A shaker platform is kept from turning by two pairs of upright spring leaves, with a light frame between the pairs. Design that frame; we need 400 a year.

Origin: the frame's centre at the right end of its travel, x to the right, y to the rear, heights from the chamber floor. The frame moves 25.4 mm to the left and back, 400 times a minute, peaking at 22.3 m/s².

The leaves are 24 mm high, centred at height 29.9, and clamped over 30 mm of length by two M5 screws 16 mm apart. One pair lies against outward faces at x ±215, centred on y −140. The other lies against outward faces at y ±175, centred on x −140. Each leaf pushes with up to 13 N.

Fixed brackets stand on the floor out to x ±215 at y +140. A drive cover reaches out to 178 mm from the centre in x and 141 in y. The chamber walls are at y ±290 and the platform's plate at height 51.9. Spills stand 6 mm deep; ethanol is used for wiping.

Every gram here is shaken, so the frame is an open ring of 3.04 mm DC01 sheet, about 2 kg. That costs 2 × 22.3 = 45 N at full speed.

The ring is 560 x 500 mm with bars 30 mm wide. As it moves left, its right bar stays 250 − 25.4 − 215 = 9.6 mm clear of the fixed bracket. The front and rear edges are turned up 20 mm to stiffen the long bars.

The four leaf seats are tabs bent up from the same sheet, so their places come from one laser-cut blank and no weld can pull them out of line. Each is 30 mm wide and 31 mm high, with two 5.2 mm holes 19 mm above the underside. A leaf's lower edge is then 7 mm up, just above the bend, which ends at 6.5, so the leaf lies flat.

The underside runs 11 mm above the floor, over a spill. Powder coating protects it from wiping.

The model, in OpenSCAD:

```openscad
// Floating frame. x and y as in the brief; z = 0 is the frame's underside, 10.9 mm above the chamber floor.

$fn = 96;

SIDES = [-1, 1];
THICK = 3.04;
THICK_R = 3.5;
LEAF_W = 24;
LEAF_X = 215;
LEAF_Y = 175;
LEAF_END = 140;
LEAF_HOLES = [-8, 8];
LEAF_HOLE = 5.2;
CLAMP_W = 30;
FLOAT = [560, 500];
FLOAT_BAR = 30;
FLOAT_LIP = 20;
EPS = 0.01;

x = FLOAT[0] / 2 - FLOAT_BAR;
y = FLOAT[1] / 2 - FLOAT_BAR;
hole_z = 19;

// Rectangle from the origin with its corner there rounded.
module rounded_corner(w, h, r) {
    hull() {
        translate([r, r]) circle(r);
        polygon([[w, 0], [w, h], [0, h]]);
    }
}

// Section of sheet with one bend, its outer corner at the origin; THICK_R is inside.
module section(foot, height) {
    difference() {
        rounded_corner(foot, height, THICK_R + THICK);
        translate([THICK, THICK]) rounded_corner(foot, height, THICK_R);
    }
}

// An angle with its upright's back on x = 0 and its foot toward +x, holed for a leaf.
module upright(foot, height, hole_z) {
    difference() {
        rotate([90, 0, 0])
            linear_extrude(CLAMP_W, center = true)
                section(foot, height);
        for (hole_y = LEAF_HOLES)
            translate([-EPS, hole_y, hole_z])
                rotate([0, 90, 0])
                    cylinder(d = LEAF_HOLE, h = THICK + 2 * EPS);
    }
}

// Sheet with a lip along both long sides, open in the middle.
module tray() {
    difference() {
        rotate([90, 0, 90])
            linear_extrude(FLOAT[0], center = true)
                for (m = [0, 1])
                    mirror([m, 0])
                        translate([-FLOAT[1] / 2, 0])
                            section(FLOAT[1] / 2 + EPS, FLOAT_LIP);
        cube([2 * x, 2 * y, 4 * THICK], center = true);
    }
}

// The feet run EPS into the tray's floor.
union() {
    tray();
    for (s = SIDES) {
        translate([s * (LEAF_X - THICK), -LEAF_END, 0])
            rotate([0, 0, 90 - 90 * s])
                upright(x - LEAF_X + THICK + EPS, hole_z + LEAF_W / 2, hole_z);
        translate([-LEAF_END, s * (LEAF_Y - THICK), 0])
            rotate([0, 0, 90 * s])
                upright(y - LEAF_Y + THICK + EPS, hole_z + LEAF_W / 2, hole_z);
    }
}
```
